Solvent bottles stand on glass shelves in a cold cabinet, and a careless push can drive the last row against the air guide behind. The rear edge of each shelf needs a part that prevents this.

The glass is 4 mm thick, 456 mm deep and 473 mm wide at the rear edge, which is the datum. Behind the four upper shelves, 1.5 mm away, is the air guide's flat face, which the new part must meet as a stop. The shelf rests on ribs at both sides; above and below the glass, 454 mm is free between their tips. The shelf is drawn out forwards with the part on it.

Bottles are 101 mm in diameter and 225 mm tall, and four rows must still fit from front to rear. Cleaning is with detergent or 70% ethanol. There are five shelves in a refrigerator, so 15,000 parts a year.

The same section is needed all along a straight edge, so the trim is extruded in PVC and sawn to length. PVC stands detergent and dilute ethanol; ketones soften it, so such spills must be wiped up at once.

The section is a channel with a fence. Two lips, 9 mm deep, grip the 4 mm glass from above and below, and the trim is bonded on. They leave 456 - 9 = 447 mm of clear depth, and four rows of bottles need 404.

The fence rises 16 mm above the glass and stops a bottle at its foot; a hard push higher up could still tip it. All walls are 1.5 mm, which cools evenly after the die and just fills the gap between glass and air guide.

The length is 446 mm, shorter than the glass. That leaves 4 mm at each end to the rib tips, so the trim passes between them when the shelf is drawn out.

The model, in CadQuery:

```python
"""Shelf trim. Grips the glass's rear edge; its upstand keeps bottles off the air guide."""

import cadquery as cq

GLASS = 4
TRIM_T, TRIM_L = 1.5, 446
TRIM = [(-9, -TRIM_T), (TRIM_T, -TRIM_T), (TRIM_T, 20), (0, 20), (0, GLASS + TRIM_T), (-9, GLASS + TRIM_T), (-9, GLASS), (0, GLASS), (0, 0), (-9, 0)]

result = cq.Workplane("YZ").workplane(offset=-TRIM_L / 2).polyline(TRIM).close().extrude(TRIM_L)
```
